Both booms of a drill rig end in a pivot boss, 100 mm in diameter, that stands clear of the boom's tube. A pair of these parts, one on each side, ties boss to tube. The tubes are 140 mm wide, 180 or 200 mm high with 16 mm corner radii, and start 130 mm from the pivot's centre. The pivot loads each pair with up to 200 kN along the boom, or 150 kN at 45° to it. One design should serve both booms, which makes 160 a year.

Two flat plates on the tube's sides carry the load straight from boss to tube, and flat plate only needs laser cutting. They are 12 mm S355.

The 45° load decides the depth. Its cross part, 106 kN, acts 130 mm from the tube's end, where the plates are 145 mm deep. Two of them have a modulus of 84 cm³, which gives 164 MPa in bending and 195 MPa with the pull added.

Round the boss the plate has an 80 mm radius, so 30 mm of steel stays beside the hole. The 200 kN pull then gives about 140 MPa there.

The plate narrows along the tube and ends 265 mm out. It stays within the 148 mm flat of the smaller tube, so the same piece fits both. Near that tube's end the fillet weld has to run onto the corner radius. The hole is 100.6 mm, for the plate is only laser cut: in 12 mm steel such a hole comes out to about ±0.3 mm, and with a close fit of 0.06 mm many bosses wouldn't go in. It still centres the boss within 0.5 mm, and the fillet weld bridges the gap.

The part in CadQuery (millimetres):

```python
"""Root plate."""

import math
import cadquery as cq

BOSS_WALL = 20
PLATE = 12
WELD_FIT = 0.6  # a laser-cut hole strays by about 0.3 mm

# where the straight sides from (-205, +-68) touch the round end
touch = math.atan2(68, -205) - math.acos(80 / math.hypot(205, 68))
tx, ty = 80 * math.cos(touch), 80 * math.sin(touch)

plate = (
    cq.Workplane("XY")
    .moveTo(-265, 48)
    .lineTo(-265, -48)
    .lineTo(-205, -68)
    .lineTo(tx, -ty)
    .threePointArc((80, 0), (tx, ty))
    .lineTo(-205, 68)
    .close()
    .extrude(PLATE)
)
plate = plate.edges("|Z").filter(lambda e: abs(e.Center().x + 205) < 1).fillet(100)
plate = plate.edges("|Z and <X").fillet(20)
plate = (
    plate.faces(">Z")
    .workplane(origin=(0, 0, 0))
    .hole(60 + 2 * BOSS_WALL + WELD_FIT)
)

result = plate
```
